Between two planetary stages, one member collects the torque of the first three planets and passes it to the sun of the second. The planets turn on 6 mm pins on a 40.8 mm circle; each is 8 mm wide and needs a 0.5 mm washer beside it. The next sun, on the same axis, has 30 teeth of module 0.8. From the first planets' end face to the second planets there is 7.3 mm, which must also hold that washer and a 0.46 mm thrust ring with some play. The ring gear round it all is 56 mm inside. Peak torque is 32 N m. 600 a year, in grease.

The 7.3 mm gap, less washer, thrust ring and 0.34 mm of play, leaves 6 mm, so the carrier is a plain disc of that thickness. It is turned to 54 mm, 1 mm clear of the ring gear all round, from bar bought already tempered.

The second sun plugs into a 30-tooth socket broached through the middle, so no separate coupling is needed.

The pins are held at one end only. Each carries 32 / 0.0204 / 3 = 523 N, acting 4.5 mm from the disc: 2.4 N m, or about 110 MPa in a 6 mm pin. A second plate on the far side would cost length for nothing. The holes are reamed to 5.97 mm, so that straight ground pins press in firmly, and they keep 3.6 mm of steel to the rim.

The part in FreeCAD (millimetres):

```python
"""First carrier. z = 0 is the middle of the drive axle, 23.8 mm before the first planets' end face; z runs toward the second stage, and the disc lies from 24.3 to 30.3."""

import math
import FreeCAD as App
import Part
from FreeCAD import Vector


def polar(radius, angle):
    return radius * math.cos(math.radians(angle)), radius * math.sin(math.radians(angle))


def circle_of(diameter, count, start=0):
    return [polar(diameter / 2, start + 360 * k / count) for k in range(count)]


FIT = 0.04  # play of the sun's teeth in the socket
PLANET_PRESS = 0.03
SHIM_T = 0.5
FOIL = 0.46  # thickness of a thrust ring
EDGE = 0.5  # chamfer of turned edges
PRESSURE_ANGLE = 20
RING_FROM = 15
MODULE, SUN_TEETH, PLANET_TEETH, BACKLASH = 0.8, 30, 21, 0.05
PLANET_HOLES = circle_of(MODULE * (SUN_TEETH + PLANET_TEETH), 3)
NEEDLE = (6, 10, 8)
PLANET_GAP = 0.34
CARRIER_T = 6
CARRIER_D = 54
PLANETS_1 = RING_FROM + FOIL + PLANET_GAP
CARRIER_1 = PLANETS_1 + NEEDLE[2] + SHIM_T
SUN_SOCKET = MODULE * (SUN_TEETH - 2)


def half_section(points):
    """A face to revolve about Z, from diameters and heights."""
    corners = [Vector(d / 2, 0, z) for d, z in points]
    return Part.Face(Part.makePolygon(corners + corners[:1]))


def turned(outside, inside, low, high, edge=EDGE):
    """A turned ring from its two diameters, with all four edges chamfered."""
    outer = [(outside - 2 * edge, low), (outside, low + edge), (outside, high - edge), (outside - 2 * edge, high)]
    inner = [(inside + 2 * edge, low), (inside, low + edge), (inside, high - edge), (inside + 2 * edge, high)]
    return half_section(outer + inner[::-1]).revolve(Vector(0, 0, 0), Vector(0, 0, 1), 360)


def flank(module, teeth, backlash, addendum=1, dedendum=1.25, shift=0, angle=PRESSURE_ANGLE):
    """Radius and half angle of an involute tooth at its root, middle and tip; its flank is the arc through them."""
    alpha, pitch = math.radians(angle), module * teeth / 2
    half = (module * (math.pi / 2 + 2 * shift * math.tan(alpha)) - backlash) / (2 * pitch) + math.tan(alpha) - alpha
    radii = [pitch + module * (shift + h) for h in (-dedendum, min(0, addendum - 0.5), addendum)]
    rolls = [math.sqrt(max(r / pitch / math.cos(alpha), 1) ** 2 - 1) for r in radii]
    return [(r, math.degrees(half - t + math.atan(t))) for r, t in zip(radii, rolls)]


def toothed(side, teeth, z=0):
    """A wheel's outline from one flank; a tooth stands on +X."""
    step = 360 / teeth
    (root, wide), (tip, narrow) = side[0], side[-1]
    edges = []
    for at in (k * step for k in range(teeth)):
        for arc in ([(r, at - a) for r, a in side], [(tip, at + a) for a in (-narrow, 0, narrow)],
                    [(r, at + a) for r, a in side[::-1]], [(root, at + a) for a in (wide, step / 2, step - wide)]):
            edges.append(Part.Arc(*[Vector(*polar(r, a), z) for r, a in arc]).toShape())
    return Part.Face(Part.Wire(edges))


SOCKET_FLANK = flank(MODULE, SUN_TEETH, BACKLASH - FIT, addendum=1.15, dedendum=0.9)

carrier = turned(CARRIER_D, SUN_SOCKET, CARRIER_1, CARRIER_1 + CARRIER_T)
carrier = carrier.cut(toothed(SOCKET_FLANK, SUN_TEETH, CARRIER_1).extrude(Vector(0, 0, CARRIER_T)))
for x, y in PLANET_HOLES:
    carrier = carrier.cut(Part.makeCylinder((NEEDLE[0] - PLANET_PRESS) / 2, CARRIER_T + 2, Vector(x, y, CARRIER_1 - 1)))

result = carrier
Part.show(result)
```
